This is the bottom of an outdoor transformer's oil tank. It must stay oil-tight for the transformer's life. 300 a year.

- Datum: the tank's centre on the floor's upper face, x toward the switchgear housing.
- Walls 6 thick stand on it, 614 × 1,600 outside; the two end walls run on to x 339.
- Two upright closing strips stand on it at x 339 to 347, y ±790 to ±825.
- Below: two feet along x, 120 wide, at y ±410, channels open upward that carry the floor on their 8 mm flanges; anchor angles under the edges at x −312, y ±785 and x 327, y ±820.
- Core and coils, 2.7 t, rest on two cradles, 570 along x and 100 wide, right over the feet. Pins 44 across locate them at (−228, −410) and (228, 410).
- M10 bolts from above: an earth lead at (−247, 813), and two more at (−247, −813) and (160, −813).
- Pressure: 67 kPa, from the relief valve's 55 and the oil's own 12.

Pressure sets the thickness, since the core's weight bends the floor little. Each cradle presses with 13.2 kN on 570 × 100 mm, or 0.23 MPa, between flanges 104 mm apart: 0.75 × 0.23 × 104² / 12² = 13 MPa. Between the long walls the plate spans 602 mm. Taken as a strip resting on both, it sees 0.75 × 0.067 × 602² / 12² = 126 MPa at 12 mm. At 8 mm the same sum gives 285 MPa, above the 235 MPa yield of S235.

The plate is 662 × 1,650 mm and reaches past the walls all round, so they can be welded outside too. The lip is 8 mm on the far long side. Toward the housing it is 40, to carry the closing strips, and 25 at both ends.

The end lips also take the three M10 threads, 12 mm from the edge. Nothing is drilled inside the walls, so no thread can leak oil.

One flat laser-cut plate needs no seam in the floor itself. It is painted after welding, with the earth lead's thread and the face round it masked, since paint there would spoil the contact.

The model, in OpenSCAD:

```openscad
// Tank floor.

$fn = 96;
eps = 0.01;

DEPTH = 2000;
MID_Y = DEPTH / 2;
TANK_X = [-660, -46];
TANK_Y = 200;
TANK_FLOOR_T = 12;
TANK_LIP = 25;
RIM_OUT = 40;
LID_X = [TANK_X[0] - RIM_OUT, TANK_X[1] + RIM_OUT];
RIB_X = -668;
LIP_BOLT_X = [-600, -193];
TANK_BOND = [LIP_BOLT_X[0], DEPTH - TANK_Y + TANK_LIP - 12];  // earth bolt behind the tank
CORE_X = (TANK_X[0] + TANK_X[1]) / 2;

half = MID_Y - TANK_Y + TANK_LIP;

// A hole down through the floor.
module drill(d, point) {
    translate([point[0], point[1], -TANK_FLOOR_T - eps])
        cylinder(d = d, h = TANK_FLOOR_T + 2 * eps);
}

difference() {
    translate([RIB_X - CORE_X, -half, -TANK_FLOOR_T])
        cube([LID_X[1] - RIB_X, 2 * half, TANK_FLOOR_T]);

    for (x = LIP_BOLT_X)
        drill(10, [x - CORE_X, 12 - half]);
    drill(10, [TANK_BOND[0] - CORE_X, TANK_BOND[1] - MID_Y]);
}
```
